- Holder for the flag that the game's officials drop into each robot: upright, open at the top, 15 to 16 mm bore and at least 250 mm deep.
- Datum: the middle of the lower of two brackets. The upper one is 96 mm higher. Each has a flat face, 24 mm wide, with slots for a 5 mm cable tie.
- A bought pipe cap for 21.3 mm outside diameter closes the foot and covers its last 22 mm.
- A small lamp socket is glued to the tube's front, 117 mm above the datum.
- As the robot swerves, the flag may pull sideways with 20 N, 300 mm above the tube's mouth.
- One a year.

Half-inch PVC pipe fits both ends of the problem: its 21.3 mm outside takes the cap, and its 2.8 mm wall leaves a 15.7 mm bore for the flag. PVC also takes solvent glue, which holds cap and lamp socket without holes.

The pipe is sawn to 298 mm, which gives more than the 250 mm of depth. It stands 162 mm above the datum and 136 mm below, so the cap stays clear of the lower bracket and the lamp socket has room above the upper one.

The flag's pull acts 366 mm above the upper bracket: 20 N x 0.366 m = 7.3 Nm. With a section modulus of 669 mm³ that is 11 MPa, about a fifth of what PVC stands.

The part in OpenSCAD (millimetres):

```openscad
// Flag tube. It lies along x, with its foot at x = 0 and its mouth at x = 298; the middle of the lower bracket is at x = 136.

$fn = 96;

FLAG_D = 21.3;
FLAG_WALL = 2.8;
FLAG_LENGTH = 298;

rotate([90, 0, 90])
    linear_extrude(FLAG_LENGTH)
        difference() {
            circle(FLAG_D / 2);
            circle(FLAG_D / 2 - FLAG_WALL);
        }
```
